Part: the outer link of a small two-legged linkage that a finger moves about a flat field. It joins an arm at the elbow to the other leg at the tip, and carries the finger's pad.

Zero is the elbow's axis at mid-height; the tip's axis is 75 mm away.

- Elbow: the arm's end is 10 mm wide and round. With its bearings it stands 16.2 mm high. The pin is 2.99 mm in diameter, with a head of 5 x 1 mm on top and a clip below.
- The elbow must fold to 35 degrees between the links, to one side only: seen from above with the tip ahead, the arm folds in on the right.
- Tip: the other leg ends in a tongue 10 mm wide, 7.8 mm high with its bearings. A 2.99 mm pin passes through and carries the pad above.
- A surface lies 14 mm below mid-height.
- The finger presses with up to 20 N, half of it through each leg.

One a year; keep it light.

At both joints the neighbour brings the bearings, so this link is a fork at each end. The slots are 16.4 and 8.0 mm high, which leaves 0.2 mm of end play over each stack and needs no shims.

The ears are 2.8 mm thick at the elbow and 2.0 at the tip. The link is therefore 22 mm high at one end and 12 at the other, with a straight taper between. It is 10 mm wide, like its neighbours.

A square slot floor would stop the arm as the elbow folds. The floor slants instead, 5.6 mm from the pivot, and clears the arm's 5 mm end down to 35 degrees.

The holes are 3.0 mm, so the pins slide in dry and come out again. A 1 mm recess sinks the elbow pin's head. I mill the link from 6061-T6: outline first, then taper and slots from the side.

The model, in CadQuery:

```python
"""Right finger."""

import cadquery as cq

MASTER_DISTAL = 75
ARM_H = 13.8
FINGER_W, FINGER_H, FINGER_TIP_H, FINGER_FLAT, FINGER_TIP_L = 10, 22, 12, 24, 12
ELBOW_SLOT_FLOOR, ELBOW_FOLD = 5.6, 35  # the slot's floor slants, so that the elbow folds this far
TONGUE_H = 5.4
MASTER_BEARING = (3, 7, 3, 4.3, 8.1, 0.8)  # F683
RING_OUT, END_PLAY = 0.4, 0.2  # the inner rings stand out on both sides, and need no shims
ELBOW_SLOT, TIP_SLOT = (height + 2 * (MASTER_BEARING[5] + RING_OUT) + END_PLAY for height in (ARM_H, TONGUE_H))
MASTER_PIN_HOLE = 3
MASTER_PIN_HEAD = (5, 1)
PIN_RECESS_D = MASTER_PIN_HEAD[0] + 0.2
SMALL_LEAD_IN = 0.2


def is_round_edge(edge, radius, z):
    return edge.geomType() == "CIRCLE" and abs(edge.radius() - radius) < 0.01 and abs(edge.Center().z - z) < 0.01


r, tip = FINGER_W / 2, MASTER_DISTAL - FINGER_TIP_L
end = [(MASTER_DISTAL + r, FINGER_TIP_H / 2), (MASTER_DISTAL + r, TIP_SLOT / 2), (tip, TIP_SLOT / 2)]
half = [(-r, FINGER_H / 2), (FINGER_FLAT, FINGER_H / 2), (tip, FINGER_TIP_H / 2), *end]

profile = (
    cq.Workplane("XZ")
    .polyline([(x, -z) for x, z in half] + half[::-1])
    .close()
    .extrude(FINGER_W, both=True)
)
elbow_slot = (
    cq.Workplane("XY")
    .box(2 * FINGER_W, 5 * FINGER_W, ELBOW_SLOT)
    .translate((ELBOW_SLOT_FLOOR - FINGER_W, 0, 0))
    .rotate((0, 0, 0), (0, 0, 1), 90 - ELBOW_FOLD)
)

finger = (
    cq.Workplane("XY")
    .center(MASTER_DISTAL / 2, 0)
    .slot2D(MASTER_DISTAL + FINGER_W, FINGER_W)
    .extrude(FINGER_H / 2, both=True)
    .intersect(profile)
    .cut(elbow_slot)
    .copyWorkplane(cq.Workplane("XY", origin=(0, 0, FINGER_H / 2)))
    .pushPoints([(0, 0)])
    .cboreHole(MASTER_PIN_HOLE, PIN_RECESS_D, MASTER_PIN_HEAD[1], FINGER_H)
    .pushPoints([(MASTER_DISTAL, 0)])
    .hole(MASTER_PIN_HOLE, FINGER_H)
)

mouths = [FINGER_TIP_H / 2, FINGER_H / 2 - MASTER_PIN_HEAD[1]]
result = (
    finger.edges()
    .filter(lambda e: any(is_round_edge(e, MASTER_PIN_HOLE / 2, z) for z in mouths))
    .chamfer(SMALL_LEAD_IN)
)
```
